Behind the propeller hub of a small ducted thruster the water must close up without a wake. This part does that only in part, and is held by the duct alone. All stations are mm behind the duct's front lip.

- Propeller hub: 40 across, narrowing to 39.2 at the rear, turning, rear face at station 27.5. Two screw heads on radius 8.5 stand out to station 30.5.
- Duct: bore radius 39.2 at station 22, opening to 44.2 at station 44. Four slots on the diagonals, open to the rear, 4.8 wide at station 22 and 5.2 at station 38. Their floor is at radius 40.6 at station 22, 40.8 at station 38 and 44.5 at 43.4.
- Load: the propeller's wash, with at most 0.235 N m of swirl. Flow reverses when the thruster runs astern.
- Environment: salt water to 3,000 m, so the part must flood.
- Rear limit: station 76.
- Quantity: 5,000 a year.

The part needs a slim shape, support across the water stream and no closed space. Injection moulding in polycarbonate gives cone, struts and fastening in one piece.

The cone starts at station 28.5, 1 mm behind the hub. It is 40 mm across and 39.5 mm long, and tapers to its tip over the last 30 mm. That is steep: the skin leans about 27° to the axis from station 45 to 54 and 39° or more behind that, and water leaves a tail much steeper than 15°, so some wake stays. At 15° the taper would need 75 mm and end at station 113, past the rear limit. To close the water without a wake, that limit must move back to station 113 and the cone be lengthened to it. The 8 mm still free behind the tip would only bring the mean lean of the taper from 34° to 28°. It is a 2 mm shell, open in front, so it floods through that gap and clears the screw heads. Four inner ribs, 1.2 mm thick in front and about 1.7 mm near the tip, meet on a central tube and stiffen it.

Four struts cross to the duct. Beyond a flare at the root they are 3.3 mm thick, and 3 mm at the tip, with the same edge fore and aft because the flow reverses. Each ends in a tongue 21.4 mm long and 4.6 to 5 mm wide, with 0.1 mm or more per side for epoxy. The slots take the swirl on their sides, so the glue mainly stops the cone from sliding out.

The model, in build123d:

```python
"""Tail cone."""

import functools
import math
from build123d import *

DRAFT = 0.7
TAPER = math.tan(math.radians(DRAFT))
WALL = 2
BODY_R = 20  # propeller hub and tail cone
THROAT_R, THROAT_Y = 39.2, 22
LIP_R = 48.3
SEAT_R = LIP_R
FOIL_EDGE = 0.6
TAIL_Y, TAIL_SHOULDER_Y, TAIL_L = 28.5, 38, 39.5
TAIL_CURVE = [(2, 1), (7.8, 6.5), (13.8, 14), (18.3, 23)]  # radius, distance from the tip
GATE_LAND = 0.4  # taken off the tip, for a flat on which the sprue is cut flush
TAIL_RIB_Y, TAIL_RIB_T, TAIL_TUBE_D, TAIL_TUBE_BORE = 41, 1.2, 8.4, 6
STRUT_ANGLES = (45, 135, 225, 315)
STRUT_ROOT, STRUT_TIP = (17.5, 32, 44, 3.4), (45, 33, 43, 3)  # radius, leading edge, trailing edge, thickness
STRUT_BLEND = ((17.5, 2.4), (19, 2.4), (20.2, 0.7), (21.3, 0))  # radius, added thickness
TONGUE_W, TONGUE_T, TONGUE_END_Y, TONGUE_END_R = 4.6, 1.3, 43.4, 44.4


def polar(r, angle, y):
    return Vector(r * math.cos(math.radians(angle)), y, r * math.sin(math.radians(angle)))


def across(y):
    """The plane square to the axis at a station; it faces forward."""
    return Plane.XZ.offset(-y)


def radial(angle, r, y=0):
    """The plane that faces outward at an angle and a radius; its x runs aft."""
    return Plane(origin=polar(r, angle, y), x_dir=(0, 1, 0), z_dir=polar(1, angle, 0))


def outline(corners):
    """A polygon from (x, y) or (x, y, corner radius)."""
    with BuildSketch() as shape:
        Polygon(*[c[:2] for c in corners], align=None)
        for x, y, *radius in corners:
            if any(radius):
                fillet(shape.vertices().sort_by_distance((x, y, 0))[0], radius[0])
    return shape.sketch


def foil(angle, r, lead, trail, thick):
    """A section of a strut: two arcs that meet in round edges."""
    nose = FOIL_EDGE
    half = (trail - lead) / 2 - nose
    flank = ((thick / 2) ** 2 + half ** 2 - nose ** 2) / (thick - 2 * nose)
    u, v = half * flank / (flank - nose), nose * (flank - thick / 2) / (flank - nose)
    with BuildSketch(radial(angle, r, (lead + trail) / 2)) as section:
        with BuildLine():
            for side in (1, -1):
                ThreePointArc((side * u, side * v), (0, side * thick / 2), (-side * u, side * v))
                ThreePointArc((-side * u, side * v), (-side * (half + nose), 0), (-side * u, -side * v))
        make_face()
    return section.sketch


def vane(angle, root, tip, blend):
    """The sections of a strut, which thickens where it meets the cone."""
    sections = []
    for r, extra in (*blend, (tip[0], 0)):
        _, lead, trail, thick = (a + (b - a) * (r - root[0]) / (tip[0] - root[0]) for a, b in zip(root, tip))
        sections.append(foil(angle, r, lead, trail, thick + extra))
    return sections


def wedge(angle, rows):
    """The sections of a tongue, from rows of station, inner radius, outer radius and width."""
    sections = []
    for y, inner, outer, width in rows:
        with BuildSketch(across(y)) as section:
            with PolarLocations((inner + outer) / 2, 1, angle):
                Rectangle(outer - inner, width)
        sections.append(section.sketch)
    return sections


def ogive(curve, tip_y, shoulder_y, rim_y, wall=0):
    """Half the section of a fairing from its tip to its open rim; with a wall, that of the room inside."""
    way = math.copysign(1, rim_y - tip_y)
    points = [Vector(0, tip_y), *[Vector(r, tip_y + way * d) for r, d in curve], Vector(BODY_R, shoulder_y)]
    slopes = [(points[1] - points[0] + Vector(1, 0)).normalized(), Vector(2 * TAPER, way).normalized()]
    skin = Edge.make_spline(points, slopes, scale=False)
    if wall:
        points = [skin.position_at(t) + skin.tangent_at(t).cross(Vector(0, 0, -way)) * wall for t in (0.15, 0.3, 0.5, 0.7, 0.85, 1)]
        points = [Vector(0, tip_y + way * wall * 1.2), *points[:-1], Vector(BODY_R - wall, shoulder_y)]
    rim_r = BODY_R - wall + abs(rim_y - shoulder_y) * (TAPER if wall else -TAPER)
    with BuildSketch() as half:
        with BuildLine():
            Spline(*points, tangents=slopes, tangent_scalars=(1, 1))
            Polyline(points[-1], *[(rim_r, rim_y)] * (rim_y != shoulder_y), (0, rim_y), points[0])
        make_face()
    return half.sketch


def tongue_r(y):
    return THROAT_R + TONGUE_T + (y - THROAT_Y) * TAPER


def tongue_w(y):
    return TONGUE_W + 2 * (y - THROAT_Y) * TAPER


@functools.cache
def make_tail_cone():
    tip_y = TAIL_Y + TAIL_L + GATE_LAND
    with BuildPart() as room:
        revolve(ogive(TAIL_CURVE, tip_y, TAIL_SHOULDER_Y, TAIL_Y, WALL), Axis.Y)
        # Left standing in the shell: four ribs on a central tube
        for turn in (0, 90):
            with BuildSketch(across(TAIL_RIB_Y)):
                Rectangle(2 * BODY_R, TAIL_RIB_T, rotation=turn)
            extrude(amount=-TAIL_L, taper=-DRAFT, mode=Mode.SUBTRACT)
        with BuildSketch(across(TAIL_RIB_Y)):
            Circle(TAIL_TUBE_D / 2)
        extrude(amount=-TAIL_L, taper=-DRAFT, mode=Mode.SUBTRACT)
        revolve(outline([(0, TAIL_RIB_Y), (TAIL_TUBE_BORE / 2, TAIL_RIB_Y), (TAIL_TUBE_BORE / 2 - 0.6, tip_y - 4.5), (0, tip_y - 2.5)]), Axis.Y)
    with BuildPart() as tail:
        revolve(ogive(TAIL_CURVE, tip_y, TAIL_SHOULDER_Y, TAIL_Y), Axis.Y)
        split(bisect_by=across(TAIL_Y + TAIL_L))
        for angle in STRUT_ANGLES:
            loft(vane(angle, STRUT_ROOT, STRUT_TIP, STRUT_BLEND), ruled=True)
        # The struts end inside the tongues, which follow the outlet's flare
        rows = [(THROAT_Y, THROAT_R, tongue_r(THROAT_Y), TONGUE_W), (TAIL_SHOULDER_Y, THROAT_R - 0.2, tongue_r(TAIL_SHOULDER_Y), tongue_w(TAIL_SHOULDER_Y)),
                (TONGUE_END_Y, TONGUE_END_R - TONGUE_T, TONGUE_END_R, TONGUE_W)]
        revolve(outline([*[(back - TONGUE_T / 2, y) for y, _, back, _ in rows], (SEAT_R, TONGUE_END_Y), (SEAT_R, THROAT_Y)]), Axis.Y, mode=Mode.SUBTRACT)
        for angle in STRUT_ANGLES:
            loft(wedge(angle, rows), ruled=True)
        add(room.part, mode=Mode.SUBTRACT)
    return tail.part


result = make_tail_cone()
```
